This part ends a robot's forearm and carries the turning hand. Two a year, indoors.

Datum: its rear face, on the wrist's axis; distances run toward the hand. Behind it are two 10 mm rods with M5 threads in their ends, 22 mm either side of the axis, and a 22 mm gearmotor with a 12 mm pilot, 2 mm long, and three M2 threads on a 17 mm circle.

The motor turns a spindle in two 20 x 32 x 7 bearings, 3 mm apart, the front one ending at 33 mm. The spindle's 19 mm nose reaches back to 6.5 mm. Its M3 pinch screw lies at 10.5 mm, 6 mm off the axis along the rods' line, and a key must reach it from the side, square to that line. The spindle's flange starts at 35 mm.

The hand weighs 0.9 kg, centred 140 mm beyond the bearings. Peak torque is 3 N m.

Motor and bearings must share one axis, so this is a turned piece: 6061-T6 bar, 33 mm long, 62 mm across at the rear and 56 mm ahead of that.

The hand's moment is 0.9 x 9.81 x 0.14 = 1.2 N m. Over bearing centres 10 mm apart that is about 120 N on each. Both sit in one 32.04 mm bore, whose 0.04 mm of play takes retaining compound, against a shoulder at 16 mm. Behind it a 28 mm chamber clears the nose.

The rear wall is 4 mm thick, with a 12 mm hole for the motor's pilot and three for its screws. The rods' screws are sunk from the front in 9 mm holes, down to 10 mm from the rear face. That leaves 1.5 mm of wall on either side of each. A 6 mm cross hole lets in the pinch screw and its key.

The model, in build123d:

```python
"""Wrist housing. Its rear face lies on z = 0, the hand is toward -z, and the rods' line runs along x."""

import math
from build123d import *

CLEAR = {2: 2.4, 2.5: 2.9, 3: 3.4, 4: 4.5, 5: 5.5, 6: 6.6, 8: 9}  # screw clearance holes, ISO 273
BEARINGS = {"6802": (15, 24, 5, 17.9), "6804": (20, 32, 7, 23.8), "6901F": (12, 24, 6, 15.8), "6004": (20, 42, 12, 27), "6004NR": (20, 42, 12, 27)}  # bore, outside, width, inner ring
LEAD_IN = 0.5
GLUE_GAP = 0.04  # for retaining compound
PINCH_SINK = {3: 6, 4: 7.5}
ROD_X = 22
WRIST_LENGTH = 33
WRIST_SPACER = 3
ROD_SEAT = 10
WRIST_STEP = 2 * BEARINGS["6804"][2] + WRIST_SPACER - WRIST_LENGTH  # behind the spindle's two bearings
SPINDLE_PINCH = Vector(-3.5, 6, -10.5)
BOTTOM = (Align.CENTER, Align.CENTER, Align.MIN)
Y = Vector(0, 1, 0)
Z = Vector(0, 0, 1)


def polar(r, degrees, centre=(0, 0)):
    return centre[0] + r * math.cos(math.radians(degrees)), centre[1] + r * math.sin(math.radians(degrees))


def circle_of(d, count, start=None, centre=(0, 0)):
    """Places on a bolt circle; without start they straddle the x axis."""
    return [polar(d / 2, (180 / count if start is None else start) + k * 360 / count, centre) for k in range(count)]


def outline(*corners):
    """A face through corners (x, y) or (x, y, radius)."""
    if sum(a[0] * b[1] - a[1] * b[0] for a, b in zip(corners, corners[1:] + corners[:1])) < 0:
        corners = corners[::-1]
    with BuildSketch() as sketch:
        Polygon(*[c[:2] for c in corners], align=None)
        for x, y, radius in (c for c in corners if len(c) > 2):
            fillet(sketch.vertices().sort_by_distance((x, y, 0))[0], radius)
    return sketch.sketch


def profile(*corners, edge=LEAD_IN):
    """Half section (radius, z) of a turned piece, its square outer corners chamfered."""
    points = [Vector(*c) for c in corners]
    if sum(a.cross(b).Z for a, b in zip(points, points[1:] + points[:1])) < 0:
        points.reverse()
    out = []
    for a, b, c in zip(points[-1:] + points[:-1], points, points[1:] + points[:1]):
        u, v = b - a, c - b
        cut = min(edge, 0.4 * u.length, 0.4 * v.length)
        square = edge and b.X > 0 and u.normalized().cross(v.normalized()).Z > 0.99
        out += [b - u.normalized() * cut, b + v.normalized() * cut] if square else [b]
    return Plane.XZ * outline(*[(p.X, p.Y) for p in out])


def facing(point, way):
    """A place whose z axis points that way."""
    return Plane(Vector(point), z_dir=Vector(way)).location


def rods(d, length, points, way=Z, mode=Mode.ADD):
    """Round bosses that start at points and run that way."""
    with Locations(*[facing(p, way) for p in points]):
        Cylinder(d / 2, length, align=BOTTOM, mode=mode)


def holes(d, points, way=-Z, depth=None):
    """Holes that enter at points and run that way; without depth, right through the piece."""
    if depth:
        rods(d, depth, points, way, Mode.SUBTRACT)
    else:
        rods(d, 4000, [Vector(p) - way * 2000 for p in points], way, Mode.SUBTRACT)


WRIST_MOTOR_SCREWS, SPINDLE_TURN = circle_of(17, 3, 0), Rot(0, 0, -90)  # SPINDLE_PINCH is given in the spindle's own axes, whose x points along the housing's -y

seat, step, pinch = (BEARINGS["6804"][1] + GLUE_GAP) / 2, WRIST_STEP, (SPINDLE_TURN * Pos(SPINDLE_PINCH)).position
with BuildPart() as piece:
    revolve(profile((6, 0), (31, 0), (31, -15), (28, -15), (28, -WRIST_LENGTH), (seat, -WRIST_LENGTH), (seat, step), (seat - 2, step), (seat - 2, -4), (6, -4)), Axis.Z)
    holes(CLEAR[2], WRIST_MOTOR_SCREWS, depth=4)
    holes(CLEAR[5], [(way * ROD_X, 0) for way in (-1, 1)])
    holes(9, [(way * ROD_X, 0, -ROD_SEAT) for way in (-1, 1)], -Z, WRIST_LENGTH)
    holes(PINCH_SINK[3], [pinch], Y, 31)  # the way in for the pinch screw and its key

result = piece.part
```
